On the scale face of a swivel drive, this holder carries the adjustable screw that stops a lever turning clockwise; 1,000 are needed a year. It slides in a circular slot, 9 mm wide at 34.5 mm radius with lips 6 mm thick, and one M8 x 30 screw clamps it to a curved nut that spans 21.5 degrees under the lips; the M16 x 1 stop screw, 31.5 mm long, runs tangentially 44.5 mm from the swivel axis and 13 mm above the face, with its lock nut on the far side from the lever. The worst blow is 115 N m, or 2.6 kN on the stop screw, the lever's hub turns within 21 mm radius, the holder may rise 28 mm above the face and reach 70 mm from the axis, and a proximity switch's bracket fastens on top with one M4 screw.

A 2.6 kN blow on a compact, hollow shape calls for steel, and investment casting forms the curved sides and pocket that would take long to mill. The foot, the lugs, the bores and the threads are machined.

The stop screw has 20.5 mm of thread in a 19.5 mm boss. The clamp screw's head sinks 9.2 mm into its own 18 mm boss. Between them a 12 mm deep pocket leaves outer walls as thin as 2 mm over a 13 mm thick foot, so the mass lies where the load runs. The clamp screw's head bore leaves less: the holder's slanted end cuts the boss 8.35 mm from the screw's axis, where a 15 mm bore would leave a wall of only 0.85 mm. The bore is therefore 14 mm, which still passes the 13 mm head and leaves 1.35 mm.

Two lugs, 8.9 mm wide, guide the holder in the slot. They stand 22 degrees apart and reach 2 mm below the lips, so they take the nut between them and carry it along.

Tightened to 25 N m, the screw pulls about 15.6 kN. Two faces at friction 0.15 then hold 160 N m, against 115. The inner edge stays 4 mm clear of the lever's hub. A shallow groove beside the M4 hole locates the bracket. The M4 hole opens into the stop screw's thread 4 mm below the top, so the bracket's designer is asked to supply it with a screw that enters no more than 3.5 mm; a longer one would jam the stop screw and spoil its thread.

CAD program (CadQuery, mm):

```python
"""Left holder."""

import math
import cadquery as cq

CLEARANCE = {3: 3.2, 5: 5.5, 6: 6.6, 8: 8.4}
SINK = {3: 3.4, 4: 4.4, 5: 5.6, 6: 6.6, 8: 8.8, 10: 11}
SEAM = 0.3
SLOT_R = 34.5
SLOT_W = 9
HOLDER_H, HOLDER_LOW, HOLDER_TOP, HOLDER_OUT, HOLDER_BULGE, HOLDER_IN_R, HOLDER_END = 25, 14, 34.5, 55, 1.5, 25, 53.5
CLAMP_SCREW = 8
CLAMP_ANGLE = 39.5
CLAMP_BORE_D = 14  # passes the 13 mm head and leaves 1.35 mm of wall at the slanted end
CLAMP_BORE_DEPTH = 9.2
CLAMP_BOSS_D = 18
HOLDER_WALL, HOLDER_PAD, HOLDER_POCKET_OUT, STOP_BOSS_D = 2, (39, 29.5), 46.5, 19.5
BRACKET_GROOVE, BRACKET_THREAD, BRACKET_HOLE_Y = (48.5, 52, 1), 4, 23.5  # for a proximity switch's bracket: from, to, depth
LUG_H, LUG_PLAY, LUG_GAP = 8, 0.1, 22  # two lugs run in the slot and take the nut between them, LUG_GAP degrees apart
STOP_D = 16
STOP_R = 44.5
STOP_Z = 13


def tan(degrees):
    return math.tan(math.radians(degrees))


def polar(r, angle):
    return r * math.cos(math.radians(angle)), r * math.sin(math.radians(angle))


CLAMP_PLACE = polar(SLOT_R, CLAMP_ANGLE)


def sector(inner, outer, start, end):
    middle = (start + end) / 2
    return (
        cq.Workplane("XY")
        .moveTo(*polar(inner, start))
        .lineTo(*polar(outer, start))
        .threePointArc(polar(outer, middle), polar(outer, end))
        .lineTo(*polar(inner, end))
        .threePointArc(polar(inner, middle), polar(inner, start))
        .close()
    )


def holder_outline(height):
    return (
        cq.Workplane("XY")
        .moveTo(0, HOLDER_LOW)
        .rect(HOLDER_OUT + 2 * HOLDER_BULGE, HOLDER_TOP - HOLDER_LOW, centered=False)
        .extrude(height)
        .union(cq.Workplane("XY").moveTo(*CLAMP_PLACE).circle(CLAMP_BOSS_D / 2).extrude(height))
        .intersect(sector(HOLDER_IN_R, 2 * HOLDER_OUT, 0, HOLDER_END).extrude(height))
    )


def holder_casting():
    """The right holder before it is drilled: x points along the lever that it stops, and z = 0 lies on the scale."""
    reach = (SLOT_W - LUG_PLAY) / 2
    band = sector(SLOT_R - reach, SLOT_R + reach, 0, HOLDER_END).extrude(-LUG_H)
    free = sector(HOLDER_IN_R, HOLDER_OUT, CLAMP_ANGLE - LUG_GAP / 2, CLAMP_ANGLE + LUG_GAP / 2).extrude(-LUG_H)
    corner = (HOLDER_TOP - HOLDER_WALL) / tan(HOLDER_END) + HOLDER_WALL / math.sin(math.radians(HOLDER_END))
    boss = cq.Workplane("XZ").moveTo(STOP_R, STOP_Z).circle(STOP_BOSS_D / 2).extrude(-HOLDER_TOP)
    pocket = (
        cq.Workplane("XY", origin=(0, 0, STOP_Z))
        .polyline([
            CLAMP_PLACE,
            (CLAMP_PLACE[0], HOLDER_LOW + HOLDER_WALL),
            (HOLDER_PAD[0], HOLDER_LOW + HOLDER_WALL),
            HOLDER_PAD,
            (HOLDER_POCKET_OUT, HOLDER_PAD[1]),
            (HOLDER_POCKET_OUT, HOLDER_TOP - HOLDER_WALL),
            (corner, HOLDER_TOP - HOLDER_WALL),
            (corner - 4 / tan(HOLDER_END), HOLDER_TOP - HOLDER_WALL - 4),
        ])
        .close()
        .extrude(HOLDER_H)
        .cut(
            cq.Workplane("XY", origin=(0, 0, STOP_Z))
            .moveTo(*CLAMP_PLACE)
            .circle(CLAMP_BOSS_D / 2 - 0.2)
            .extrude(HOLDER_H)
        )
        .edges("|Z")
        .fillet(0.6)
        .cut(boss)
    )
    bulge = (
        cq.Workplane("XZ")
        .moveTo(HOLDER_OUT, HOLDER_H)
        .threePointArc((HOLDER_OUT + HOLDER_BULGE, STOP_Z), (HOLDER_OUT, 2 * STOP_Z - HOLDER_H))
        .lineTo(HOLDER_OUT, -LUG_H)
        .lineTo(2 * HOLDER_OUT, -LUG_H)
        .lineTo(2 * HOLDER_OUT, HOLDER_H)
        .close()
        .extrude(-HOLDER_TOP)
    )
    groove = (
        cq.Workplane("XZ")
        .moveTo(BRACKET_GROOVE[0], HOLDER_H - BRACKET_GROOVE[2])
        .rect(BRACKET_GROOVE[1] - BRACKET_GROOVE[0], BRACKET_GROOVE[2], centered=False)
        .extrude(-HOLDER_TOP)
    )
    lugs = holder_outline(-LUG_H).intersect(band).cut(free)
    return holder_outline(HOLDER_H).cut(bulge).cut(groove).cut(pocket).union(lugs)


def make_right_holder():
    top = cq.Workplane("XY", origin=(0, 0, HOLDER_H))
    side = cq.Workplane("ZX", origin=(0, HOLDER_TOP, 0))
    return (
        holder_casting()
        .copyWorkplane(top)
        .pushPoints([CLAMP_PLACE])
        .cboreHole(CLEARANCE[CLAMP_SCREW], CLAMP_BORE_D, CLAMP_BORE_DEPTH, depth=HOLDER_H)
        # opens into the stop screw's thread: the bracket's screw enters 3.5 mm at most
        .copyWorkplane(top)
        .pushPoints([(STOP_R, BRACKET_HOLE_Y)])
        .cskHole(BRACKET_THREAD, SINK[BRACKET_THREAD], 90, depth=HOLDER_H - STOP_Z)
        .copyWorkplane(side)
        .pushPoints([(STOP_Z, STOP_R)])
        .cskHole(STOP_D, STOP_D + 2 * SEAM, 90, depth=HOLDER_TOP)
    )


right = make_right_holder()
result = right.mirror("YZ")
```
